How fast a prosthetic knee yields under load is set by hand, on a screw that throttles oil leaving the damper. Heights run outward from the mouth of the inlet port.
- Inlet port 2.0 mm across, below zero; shock absorber oil, ISO VG 10, viscosity index over 300, at up to 250 bar.
- Bore 6.0 mm from 0 to 6.3 mm, for an O-ring 4.2 × 1; then a widening lead-in.
- Outlet hole 2 mm across, in the bore's side at 1.7 mm; keep it open at every setting.
- Thread M8 × 0.75 in the housing from 9 to 14.9 mm; a stop ring at 16.5 mm, with a hexagon opening of 5 mm.
- As delivered: opening about 0.03 mm², adjustable from shut to at least double.
- The setting should change little as the oil warms.
- Adjusted with a 4 mm hexagon key; it must not turn by itself.
- 1,500 a year.

An opening of 0.03 mm² could be a thin ring-shaped gap round a taper, but flow through a long thin gap follows the oil's viscosity, and so its heat. A short notch behaves as an orifice. The tip is therefore a plain 1.99 mm pin in the 2.0 mm port, with one slot 0.4 mm wide. A 10 mm saw cuts it 0.2 mm deep at the end, and it runs out after 1.4 mm.

As set, the slot is 0.078 mm deep at the port's mouth, which gives 0.031 mm². The clearance round the pin adds a leak, which does follow the oil's heat. Round a 1.98 mm pin, with a gap of 0.01 mm, it would not be small: at 50 bar and 40 °C it would pass about 0.27 ml/s beside the slot's 2.0, a seventh, or a third if the pin lies against the port's side. From 20 to 60 °C the whole flow would so grow by a tenth to a fifth, which is too much for a setting that should change little. Round a 1.99 mm pin, in a port of 2.00 mm, half the gap leaks an eighth as much. The housing's designer is asked to ream the port to 2 mm H7, in one setting with the bore, and to keep it free of anodising. An H7 reamer may leave the port at 2.01 mm, though, and the wider gap with it. So the pins are ground in sizes from 1.99 to 2.00 mm, and each is picked by gauge to be 0.008 to 0.012 mm smaller than its port; the flow then grows by 6% at most. The model below has the smallest of them. Screwed in by 0.5 mm, a cone shuts the port. Backed out 0.8 mm to the stop ring, the slot opens 0.076 mm². That makes one and three quarter turns in all.

Behind the cone a 3 mm neck keeps the outlet free. The O-ring, squeezed by a fifth, seals and adds drag against turning. Oil pushes with only 79 N on the tip, so free-cutting stainless 303 will do: of the 5 mm of thread, 3.4 mm stay engaged even when it is backed right out.

The model, in CadQuery:

```python
"""Stance needle. Its z runs outward, and the mouth of the inlet port is at z = 2.8 (STANCE_SEAT)."""

import math
import cadquery as cq

DRILL_POINT = 140
PORT_D = 2
STANCE_THREAD = 8
STANCE_BORE = 6
STANCE_SEAT = 2.8
STANCE_BACK = 18.5
STANCE_LONG = 5
STANCE_TIP_D, STANCE_TIP, STANCE_SAW_D, STANCE_SLOT, STANCE_SLOT_DEEP = 1.99, 1.7, 10, 0.4, 0.2  # the pin is ground in sizes up to 2.00, and picked to be 0.008 to 0.012 smaller than its port; a slot that runs out is a short orifice, which heat hardly alters: 0.03 mm2 as set, 60 degrees a second under 40 N m
KEY, KEY_DEEP = 4, 3.5  # the socket for a 4 mm hexagon key: across flats, depth


def tan(degrees):
    return math.tan(math.radians(degrees))


def groove(d, z, cord, face, squeeze=0.2):
    """Four points (radius, z) of a half section, z rising: the groove, in a face of that diameter, for an O-ring that seals on diameter d (a negative cord: on a shaft)."""
    root, half = d - 2 * (1 - squeeze) * cord, 0.7 * abs(cord)
    return [(face / 2, z - half), (root / 2, z - half), (root / 2, z + half), (face / 2, z + half)]


STANCE_RING, STANCE_OPEN = 7.5, 0.5  # where its O-ring lies; how far its cone stands off the seat
STANCE_SAW = (STANCE_TIP_D + STANCE_SAW_D) / 2 - STANCE_SLOT_DEEP  # the centre of the slot's arc, off the axis


def stance_needle_blank():
    land, cone, front = STANCE_BORE - 0.04, STANCE_SEAT + STANCE_OPEN, STANCE_RING - 1.5
    shoulder = STANCE_BACK - STANCE_LONG
    drilled = STANCE_BACK - KEY_DEEP - 1
    points = [
        (0, STANCE_TIP),
        (STANCE_TIP_D / 2, STANCE_TIP),
        (STANCE_TIP_D / 2, cone),
        ((PORT_D + 1) / 2, cone + 1.5),
        ((PORT_D + 1) / 2, front),
        (land / 2 - 0.3, front),
        (land / 2, front + 0.3),
        *groove(STANCE_BORE, STANCE_RING, 1, land),
        (land / 2, shoulder),
        (STANCE_THREAD / 2 - 0.5, shoulder),
        (STANCE_THREAD / 2, shoulder + 0.5),
        (STANCE_THREAD / 2, STANCE_BACK - 0.5),
        (STANCE_THREAD / 2 - 0.5, STANCE_BACK),
        (KEY / 2, STANCE_BACK),
        (KEY / 2, drilled),
        (0, drilled - KEY / 2 / tan(DRILL_POINT / 2)),
    ]
    return cq.Workplane("XZ").polyline(points).close().revolve(360, (0, 0, 0), (0, 1, 0))


key_socket = (
    cq.Workplane("XY", origin=(0, 0, STANCE_BACK))
    .polygon(6, KEY / math.cos(math.radians(30)))
    .extrude(-KEY_DEEP)
)
slot = (
    cq.Workplane("YZ", origin=(-STANCE_SLOT / 2, STANCE_SAW, STANCE_TIP))
    .circle(STANCE_SAW_D / 2)
    .extrude(STANCE_SLOT)
)

result = stance_needle_blank().cut(key_socket).cut(slot)
```
